This plate ties a milling fixture of about 16 kg to the machine table and carries four columns; 20 are needed a year, and they stand in coolant. Measured from the plate's centre, the table offers M12 bolts at (0, ±100) mm and 12 mm locating pins at (-50, 50) and (50, -50), which enter hardened bushes of 18 mm outside diameter and 12 mm length, while the 30 mm columns stand on top at (±60, ±105), each with a 17.8 mm spigot 2.5 mm long and an M10 thread in its end. M5 cap screws must pass down through the plate at ±17 mm in x and y about (-24.5, -53) and (-2.5, 53), an air block on top needs M4 threads at (-49.5, ±7) and a plug box at (60, ±20), and the worst loads are 300 N knocks, sideways 163 mm above the top face or downward 307 mm out from the centre.

The plate has to hold the columns square and repeat its place on the table. I mill it from 6061-T6 and anodise it: 160 x 250 x 25 mm is 2.7 kg as a blank, against 7.9 kg in steel. That outline leaves 5 mm outside the columns.

The M10 heads sink 11 mm from below, so the plate lies flat. With the 3 mm spigot seats above, 11 mm of metal remains under each column. The spigots are 2.5 mm long, so the columns rest on their shoulders.

The table bolts sit in open slots 12.5 mm wide. The bush seats are 12.5 mm deep, which keeps the bushes 0.5 mm clear of the table. Eight 9.5 mm holes let the 8.5 mm heads of the M5 screws through. One corner is cut by 8 mm to show which way round the plate goes.

The model, in CadQuery:

```python
"""Base plate."""

import math
import cadquery as cq

PITCH = {3: 0.5, 4: 0.7, 5: 0.8, 6: 1.0, 8: 1.25, 10: 1.5}
CLEARANCE = {3: 3.4, 4: 4.5, 5: 5.5, 6: 6.6, 10: 11}  # ISO 273, medium
HEAD_ROOM = {3: 6, 4: 8, 5: 9.5, 6: 11, 10: 18}  # counterbores for ISO 4762
DRILL_RUN = 3  # pitches of drilled hole under a blind thread
POINT = math.tan(math.radians(31))  # a 118 degree drill point, per mm of radius
LEAD = 0.5
PLATE_W = 160
PLATE_L = 250
BASE_T = 25
EDGE = 1  # chamfer round the top and bottom faces
BASE_R = 5
KEY_CORNER = 8  # one cut corner shows which way round the plates go
TABLE_SLOT_W, TABLE_SLOT_R = 12.5, 6  # M12 table bolts
TABLE_GRID = 50  # M12 modular table with 12 H7 holes
TABLE_PITCH = 4 * TABLE_GRID
TABLE_BUSH_D = 18
TABLE_BUSH_L = 12
TABLE_BUSH_SINK = 0.5
TABLE_BUSHES = [(s * TABLE_GRID, -s * TABLE_GRID) for s in (-1, 1)]
POST_X = 60
POST_Y = 105
POST_M = 10
POST_HEAD_DEPTH = 11
SPIGOT_D = 18
SPIGOT_SEAT = 3
POSTS = [(sx * POST_X, sy * POST_Y) for sx in (1, -1) for sy in (-1, 1)]
LIFT_BOLT = 17
FRONT_LIFT_X, REAR_LIFT_X = -24.5, -2.5
LIFT_Y = 53
LIFTS = [(FRONT_LIFT_X, -LIFT_Y), (REAR_LIFT_X, LIFT_Y)]
STANDOFF_M = 5
LIFT_BOLTS = [(sx * LIFT_BOLT, sy * LIFT_BOLT) for sx in (-1, 1) for sy in (-1, 1)]
STANDOFFS = [(x + dx, y + dy) for x, y in LIFTS for dx, dy in LIFT_BOLTS]
MANIFOLD_X = 63
MANIFOLD_M = 4
MANIFOLD_THREAD = 12
MANIFOLD_FEET = [(13.5, s * 7) for s in (-1, 1)]
MANIFOLD_BOLTS = [(x - MANIFOLD_X, y) for x, y in MANIFOLD_FEET]
BOX_M = 4
BOX_SCREW_Y = 20
BOX_THREAD = 9
BOX_BOLTS = [(POST_X, s * BOX_SCREW_Y) for s in (-1, 1)]


def spun(profile):
    """A turned body from its half section, as (radius, z)."""
    return cq.Workplane("XZ").polyline(profile).close().revolve(360, (0, 0, 0), (0, 1, 0))


def seat(d, depth, lead=LEAD):
    return spun([(0, 0), (d / 2 + lead, 0), (d / 2, -lead), (d / 2, -depth), (0, -depth)])


def core(m):
    return round(m - PITCH[m], 1)


def tapped(m, thread):
    depth = thread + DRILL_RUN * PITCH[m]
    return spun([(0, 0), (m / 2, 0), (m / 2, -thread), (core(m) / 2, -thread), (core(m) / 2, -depth),
                 (0, -depth - core(m) / 2 * POINT)])


def placed(tool, points, z=0):
    """A copy of the tool at each point, at height z."""
    return (
        cq.Workplane("XY", origin=(0, 0, z))
        .pushPoints(points)
        .eachpoint(lambda loc: tool.val().moved(loc), True)
    )


# outline, with a slot for a table bolt in each end
plate = (
    cq.Workplane("XY")
    .box(PLATE_W, PLATE_L, BASE_T, centered=(True, True, False))
    .edges("|Z and >X and >Y")
    .chamfer(KEY_CORNER)
    .edges("|Z")
    .fillet(BASE_R)
)
slots = (
    cq.Workplane("XY")
    .pushPoints([(0, -PLATE_L / 2), (0, PLATE_L / 2)])
    .slot2D(PLATE_L - TABLE_PITCH + TABLE_SLOT_W, TABLE_SLOT_W, 90)
    .extrude(BASE_T)
)
plate = (
    plate.cut(slots)
    .edges("|Z")
    .filter(lambda e: abs(e.Center().x) < TABLE_SLOT_W and abs(e.Center().y) > PLATE_L / 2 - 1)
    .fillet(TABLE_SLOT_R)
    .faces("|Z")
    .edges()
    .chamfer(EDGE)
)

# posts
plate = (
    plate.cut(placed(seat(SPIGOT_D, SPIGOT_SEAT), POSTS, BASE_T))
    .faces("<Z")
    .workplane(origin=(0, 0, 0))
    .pushPoints(POSTS)
    .cboreHole(CLEARANCE[POST_M], HEAD_ROOM[POST_M], POST_HEAD_DEPTH)
)

# table bushes, from below
bush_seat = seat(TABLE_BUSH_D, TABLE_BUSH_L + TABLE_BUSH_SINK).rotate((0, 0, 0), (1, 0, 0), 180)
plate = plate.cut(placed(bush_seat, TABLE_BUSHES))

# threads for the air block and the box
plate = plate.cut(placed(tapped(MANIFOLD_M, MANIFOLD_THREAD), MANIFOLD_BOLTS, BASE_T))
plate = plate.cut(placed(tapped(BOX_M, BOX_THREAD), BOX_BOLTS, BASE_T))

# standoffs
result = (
    plate.faces(">Z")
    .workplane(origin=(0, 0, BASE_T))
    .pushPoints(STANDOFFS)
    .hole(HEAD_ROOM[STANDOFF_M])
)
```
